This shaft carries one propeller and its gear in a toy quadcopter. Heights are from the floor, on the rotor axis.

- Two oiled bronze bushes with 1.5 mm bores: from 13.3 to 15.3 and from 20.4 to 22.4. The shaft goes in from below.
- Gear, plastic: bore 1.02 mm, from 22.5 to 26.6, pushed on from above. Its lower face must stop at 22.5, so that it can't clamp the upper bush.
- Propeller, plastic: grips with a 0.95 mm bore from 31.6 to 33.6. Above that there is a recess up to 35.5.
- Below, a cup leaves room down to 12.0 and 2.7 mm across.

It turns at up to 14,900 rpm with 1.48 N mm and 0.2 N of lift, which must not pull it out. End play should be 0.3 mm. Propellers are pushed on with up to about 50 N against a pin under the shaft. 800,000 a year.

At 800,000 a year, heading from wire beats turning: three dies extrude the thin end in turn, and the next blow upsets the collar. From 1.46 to 1.0 mm the wire loses 53% of its area, too much for one blow, as an open die takes about 30%; in three steps it loses about 22% in each. Stainless steel 420 can be hardened afterwards to run in bronze.

From the bottom up:

- **Collar:** 2 x 0.6 mm, its top at 13.1, under the lower bush. It takes the lift.
- **Journal:** ground to 1.46 mm, 0.04 mm under the bushes. It ends in a shoulder at 22.5 that stops the gear. With 0.2 mm free at the collar and 0.1 mm at the gear, the end play is 0.3 mm.
- **Knurl:** 1.1 mm over its crests, from 23 to 26.2. It bites into the gear's 1.02 mm bore, yet passes the bushes freely.
- **Propeller seat:** ground to 1.0 mm, up to 34.6, so the gear slips over it.

A 50 N push gives 50 / 0.785 = 64 MPa in the thin end, which is little for hardened steel.

The part in build123d (millimetres):

```python
"""Rotor shaft."""

from functools import cache
from build123d import *

BUSH_BORE = 1.5
BUSH_PROUD = 0.1
RUN_PLAY, END_PLAY = 0.04, 0.3  # the play comes off the journal, whose shoulder stops the gear and so sets the end play
JOURNAL_D, COLLAR_D, COLLAR_H = BUSH_BORE - RUN_PLAY, 2, 0.6
SHAFT_D, SHAFT_TOP = 1, 34.6
KNURL_D, KNURL_Z, KNURL_TEETH, KNURL_DEPTH = 1.1, (23, 26.2), 12, 0.06  # straight, under the gear; it passes the bushes freely
LEG_TOP = 13.4
HOUSING_TOP = 22.3
GEAR_FOOT, COLLAR_TOP = HOUSING_TOP + BUSH_PROUD + END_PLAY / 3, LEG_TOP - BUSH_PROUD - 2 * END_PLAY / 3
ON_BASE = (Align.CENTER, Align.CENTER, Align.MIN)
HANGING = (Align.CENTER, Align.CENTER, Align.MAX)


def knurl(d, bottom, top):
    """The grooves of a straight knurl."""
    with BuildPart() as grooves:
        with BuildSketch(Plane.XY.offset(bottom)):
            with PolarLocations(d / 2, KNURL_TEETH):
                RegularPolygon(KNURL_DEPTH, 4)
        extrude(amount=top - bottom)
    return grooves.part


@cache
def make_rotor_shaft():
    with BuildPart() as shaft:
        with Locations((0, 0, COLLAR_TOP)):
            Cylinder(COLLAR_D / 2, COLLAR_H, align=HANGING)
            Cylinder(JOURNAL_D / 2, GEAR_FOOT - COLLAR_TOP, align=ON_BASE)
            Cylinder(KNURL_D / 2, KNURL_Z[1] - COLLAR_TOP, align=ON_BASE)
            Cylinder(SHAFT_D / 2, SHAFT_TOP - COLLAR_TOP, align=ON_BASE)
        chamfer(shaft.edges().group_by(Axis.Z)[-1], 0.15)
        fillet(shaft.edges().group_by(Axis.Z)[0], 0.2)
        add(knurl(KNURL_D, *KNURL_Z), mode=Mode.SUBTRACT)
    return shaft.part


result = make_rotor_shaft()
```
